The last gear in a small bird's wing drive sits on the wing crankshaft and turns both wing cranks.

What it has to meet:
- It is driven by a brass gear of 26 teeth, module 0.5, 20° pressure angle, 3 mm wide, at a centre distance of 17 mm.
- The shaft has a seat of 4.03 mm diameter and 3.05 mm length that ends at a 5 mm collar. From the collar's face to the next bearing's flange there is 3.4 mm.
- Up to 180 rpm. Torque is 0.02 N m rated and 0.044 N m when a wing is held.
- It must not slip or work loose on the shaft. There is no room for a hub or a screw.
- Greased, indoors, in view. 1,000 a year.

At 17 mm from a gear of 26 teeth, module 0.5 leaves 42 teeth and an outside diameter of 22 mm.

With only 3.4 mm between collar and bearing, the gear is a plain disc 3 mm wide. It covers the full width of its mate and clears the bearing's flange by 0.4 mm. The bore is reamed to 4.0 mm and pressed onto the 4.03 mm seat until it meets the collar, which squares it and sets its place. Chamfers of 0.3 mm lead it on.

I use free-machining stainless 303, turned, reamed and hobbed, then passivated. The mate is brass, and unlike metals are less apt to gall. Strength isn't the issue: a held wing gives 44 / 10.5 = 4.2 N at the teeth, or about 7 MPa in bending. Steel also keeps the press fit tight on a thin seat, and it stays bright without plating on the teeth.

CAD program (build123d, mm):

```python
"""Wing gear."""

import math
from build123d import *

M2 = 2.0
SHAFT_D = 3.0
SHAFT_BORE = 3.02
GEAR_BORE = 4.0
COLLAR_D, COLLAR_Y = 5, (1, 2)  # each gear is pressed home against a collar on its shaft
LEAD_IN = 0.3
STAND_SHAFT_L = 10
WING_SHAFT_L = 12
PINION_HUB_D = 6.4
PLATE = 6  # thickness of the plates in which the gears run
HALF = PLATE / 2
GEARBOX_Y = 3.5
STAND_PINION_L = 9.5
STAND_MODULE, STAND_TEETH, PINION_SHIFT, STAND_GEAR_W = 0.8, (10, 20, 30), 0.35, 4
IDLER_BORE = 3.1
FRAME_T = 2
FRAME_Y = HALF + FRAME_T
BODY_MODULE, BODY_TEETH, BODY_GEAR_Y, BODY_GEAR_W = 0.5, (16, 26, 42), COLLAR_Y[0], 3
PINION_HUB_Y = 8.3
PINION_END_Y = 9.5


def polar(length, angle, start=(0, 0)):
    return start[0] + length * math.cos(math.radians(angle)), start[1] + length * math.sin(math.radians(angle))


def rounded(corners, grow=0.0):
    """A face inside corners that are rounded by tangent arcs, grown all round by grow."""
    points = [Vector(c[0], c[1]) for c in corners]
    count = len(points)
    ways = [(points[(k + 1) % count] - p).normalized() for k, p in enumerate(points)]
    lengths = [(points[(k + 1) % count] - p).length for k, p in enumerate(points)]
    turns = [math.atan2(ways[k - 1].cross(w).Z, ways[k - 1].dot(w)) for k, w in enumerate(ways)]
    wants = [c[2] * math.tan(abs(t) / 2) if len(c) > 2 else 1e6 for c, t in zip(corners, turns)]
    room = lambda k, other, length: length - min(wants[other % count], length / 2) if wants[other % count] < wants[k] else max(length / 2, length - wants[other % count])
    cuts = [min(wants[k], room(k, k - 1, lengths[k - 1]), room(k, k + 1, lengths[k])) if abs(turns[k]) > 1e-3 else 0 for k in range(count)]
    out = lambda way: Vector(way.Y, -way.X) * math.copysign(1, sum(turns)) * grow
    edges, ends = [], []
    for k, p in enumerate(points):
        middle = (ways[k - 1] + ways[k]).normalized()
        if cuts[k] == 0:
            ends.append((p + out(middle) / math.cos(turns[k] / 2),) * 2)
            continue
        ends.append((p - ways[k - 1] * cuts[k] + out(ways[k - 1]), p + ways[k] * cuts[k] + out(ways[k])))
        crest = p + (ways[k] - ways[k - 1]).normalized() * cuts[k] * math.tan(abs(turns[k]) / 4) + out(middle)
        edges.append(Edge.make_three_point_arc(ends[k][0], crest, ends[k][1]))
    edges += [Edge.make_line(ends[k - 1][1], ends[k][0]) for k in range(count) if (ends[k - 1][1] - ends[k][0]).length > 1e-6]
    face = Face(Wire(edges))
    return face if face.normal_at().Z > 0 else -face


def gear_face(module, teeth, shift=0.0):
    """Involute teeth of 20 degrees, the first on +x."""
    pressure, pitch = math.radians(20), module * teeth / 2
    base, tip, root = pitch * math.cos(pressure), pitch + module * (1 + shift), pitch - module * (1.25 - shift)
    involute = lambda a: math.tan(a) - a
    thick = module * (math.pi / 2 + 2 * shift * math.tan(pressure) - BACKLASH)
    half = lambda r: math.degrees(thick / 2 / pitch + involute(pressure) - involute(math.acos(min(base / r, 1))))
    start = max(base, root)
    radii, edges = (start, start + 0.4 * (tip - start), tip), []
    for k in range(teeth):
        at, then = 360 * k / teeth, 360 * (k + 1) / teeth
        for s in (-1, 1):
            edges.append(Edge.make_three_point_arc(*[polar(r, at + s * half(r)) for r in radii]))
            if root < start:
                edges.append(Edge.make_line(polar(root, at + s * half(start)), polar(start, at + s * half(start))))
        edges.append(Edge.make_three_point_arc(polar(tip, at - half(tip)), polar(tip, at), polar(tip, at + half(tip))))
        edges.append(Edge.make_three_point_arc(polar(root, at + half(start)), polar(root, (at + then) / 2), polar(root, then - half(start))))
    face = Face(Wire(edges))
    return face if face.normal_at().Z > 0 else -face


BACKLASH = 0.1  # of the module


def spun(profile):
    """A round piece from its half section, (radius, height) or (radius, height, corner radius)."""
    with BuildPart() as part:
        with BuildSketch(Plane.XZ):
            add(rounded([(*c, 0)[:3] for c in profile]))
        revolve(axis=Axis.Z)
    return part.part


def gear(module, teeth, width, section, shift=0.0):
    """A turned blank with its teeth cut between z = 0 and width."""
    with BuildPart() as part:
        add(spun(section))
        with BuildSketch():
            Circle(module * (teeth / 2 + 3))
            add(gear_face(module, teeth, shift), mode=Mode.SUBTRACT)
        extrude(amount=width, mode=Mode.SUBTRACT)
    return part.part


def blank(module, teeth, width, bore, shift=0.0, hub=0.0):
    """Half section of a gear's blank, with a hub of that length on each face."""
    tip, r = module * (teeth / 2 + 1 + shift), bore / 2
    rim = [(r + 1.5, -hub), (r + 1.5, 0), (tip, 0), (tip, width), (r + 1.5, width), (r + 1.5, width + hub)] if hub else [(tip, 0), (tip, width)]
    return [(r, LEAD_IN - hub), (r + LEAD_IN, -hub), *rim, (r + LEAD_IN, width + hub), (r, width + hub - LEAD_IN)]


def pinion_blank(module, teeth, width, depth, end, shift=0.0):
    """Half section of a blank whose bore is blind at that depth; end is what lies between the hub and the bore's floor."""
    return [*blank(module, teeth, width, SHAFT_BORE, shift)[:4], (PINION_HUB_D / 2, width), *end, (end[-1][0], depth), (SHAFT_BORE / 2, depth)]


def wheel_blank(module, teeth, width):
    """Half section of a blank that is recessed for its shaft's collar."""
    recess, section = width / 2 - COLLAR_Y[0], blank(module, teeth, width, GEAR_BORE)
    return [(GEAR_BORE / 2, recess + LEAD_IN), (GEAR_BORE / 2 + LEAD_IN, recess), (COLLAR_D / 2 + 0.3, recess), (COLLAR_D / 2 + 0.3, 0), *section[2:]]


STAND_PINION_BORE, BODY_PINION_BORE = STAND_SHAFT_L - GEARBOX_Y + STAND_GEAR_W / 2, WING_SHAFT_L - FRAME_Y + BODY_GEAR_Y
BODY_PINION_HUB, BODY_PINION_L = BODY_GEAR_Y + PINION_HUB_Y, BODY_GEAR_Y + PINION_END_Y
STAND_PINION_END = [(PINION_HUB_D / 2, STAND_PINION_L - LEAD_IN), (PINION_HUB_D / 2 - LEAD_IN, STAND_PINION_L), (0, STAND_PINION_L)]
BODY_PINION_END = [(PINION_HUB_D / 2, BODY_PINION_HUB), (SHAFT_D / 2, BODY_PINION_HUB), (SHAFT_D / 2, BODY_PINION_L - 0.2), (SHAFT_D / 2 - 0.2, BODY_PINION_L), (M2 / 2, BODY_PINION_L)]
GEARS = {  # module, teeth, width, blank, shift
    "stand pinion": (STAND_MODULE, STAND_TEETH[0], STAND_GEAR_W, pinion_blank(STAND_MODULE, STAND_TEETH[0], STAND_GEAR_W, STAND_PINION_BORE, STAND_PINION_END, PINION_SHIFT), PINION_SHIFT),
    "idler": (STAND_MODULE, STAND_TEETH[1], STAND_GEAR_W, blank(STAND_MODULE, STAND_TEETH[1], STAND_GEAR_W, IDLER_BORE, hub=HALF - STAND_GEAR_W / 2 - 0.1), 0),
    "stand wheel": (STAND_MODULE, STAND_TEETH[2], STAND_GEAR_W, wheel_blank(STAND_MODULE, STAND_TEETH[2], STAND_GEAR_W), 0),
    "body pinion": (BODY_MODULE, BODY_TEETH[0], BODY_GEAR_W, pinion_blank(BODY_MODULE, BODY_TEETH[0], BODY_GEAR_W, BODY_PINION_BORE, BODY_PINION_END), 0),
    "tail gear": (BODY_MODULE, BODY_TEETH[1], BODY_GEAR_W, blank(BODY_MODULE, BODY_TEETH[1], BODY_GEAR_W, GEAR_BORE), 0),
    "wing gear": (BODY_MODULE, BODY_TEETH[2], BODY_GEAR_W, blank(BODY_MODULE, BODY_TEETH[2], BODY_GEAR_W, GEAR_BORE), 0)}

result = gear(*GEARS['wing gear'])
```
